A flat closure is wanted for the top of a robot's neck. It turns with the head, and it carries the hood that keeps fingers out of the head. Positions are from the neck's axis; y points back.

- Under it: the shaft's end, 44 mm round with a 25 mm cable bore. Four M4 threads on radius 17.5 at 45°, two 3 mm dowels at x ±17.5.
- On it: the head's fork, clamped by the same M4 screws and located by the same dowels. It has two more 3.4 mm holes at (±32, -20).
- Hood: feet with 3.4 mm holes at (±55, -7) and (±55, -19), reached from above only. Its wall is 132 mm across inside at the level of the shaft's end; at the back it leans forward, and is 0.6 mm further in 3 mm higher up.
- Fixed neck cover: opening 128 mm, rim 2 mm below the shaft's end.
- The head's load, about 15 N m, passes through the clamped joint.
- Quantity: 500 a year.

The cap is a disc with holes, clamped between shaft and fork. I cut it by laser from 3 mm mild steel and powder coat it black against rust. The six threads, the two dowel holes and the faces on which shaft and fork bear are masked and stay bare: a coat of 0.06 to 0.1 mm would close the dowel holes, clog the threads and creep under the M4 screws until they slacken.

It is 130 mm across. That covers the 128 mm neck opening by 1 mm all round, yet leaves 1 mm to the hood's wall at the sides. Behind, where the wall leans in, 0.4 mm is left at the disc's upper edge; disc and hood turn together, so they don't rub there. It turns 2 mm above the fixed rim without touching.

The hood can only be screwed from above, and no hand or spanner could hold loose nuts beneath, so the cap itself holds the threads. Steel of 3 mm gives six turns of M3. Two threads at x ±32 hold cap and fork together before they go on the shaft.

The four M4 holes have clearance, and the two dowel holes are reamed to 3.1 mm, so the dowels and not the screws set the head's direction. The 24 mm centre hole passes the cables. The joint's load only squeezes the disc.

The model, in CadQuery:

```python
"""Neck cap. z counts from the floor under the robot; the shaft's end, on which the cap lies, is at 1443."""

import math
import cadquery as cq

SIDES = (-1, 1)
CLEAR = {2.5: 2.9, 3: 3.4, 3.5: 3.9, 4: 4.5, 5: 5.5, 6: 6.6, 8: 9}
HOOD_R = 68.5
HOOD_WALL = 2.5
PLATE = 3
PAN_BORE = 25
SHAFT_TOP = 1443
YOKE_SCREW_R = 17.5
YOKE_PIN = (3, 16)
NECK_CAP_SCREWS = [(-32, -20), (32, -20)]
HOOD_SCREWS = [(s * 55, y) for s in SIDES for y in (-7, -19)]


def sin(degrees):
    return math.sin(math.radians(degrees))


def cos(degrees):
    return math.cos(math.radians(degrees))


def circle_of(r, count, start=45):
    return [(r * cos(start + k * 360 / count), r * sin(start + k * 360 / count)) for k in range(count)]


YOKE_SCREWS = circle_of(YOKE_SCREW_R, 4)
YOKE_PINS = circle_of(YOKE_SCREW_R, 2, 0)

cap = (
    cq.Workplane("XY", origin=(0, 0, SHAFT_TOP))
    .circle(HOOD_R - HOOD_WALL - 1)
    .circle((PAN_BORE - 1) / 2)
    .pushPoints(YOKE_SCREWS)
    .circle(CLEAR[4] / 2)
    .pushPoints(YOKE_PINS)
    .circle((YOKE_PIN[0] + 0.1) / 2)
    .pushPoints(NECK_CAP_SCREWS + HOOD_SCREWS)
    .circle(3 / 2)
    .extrude(PLATE)
)

result = cap
```
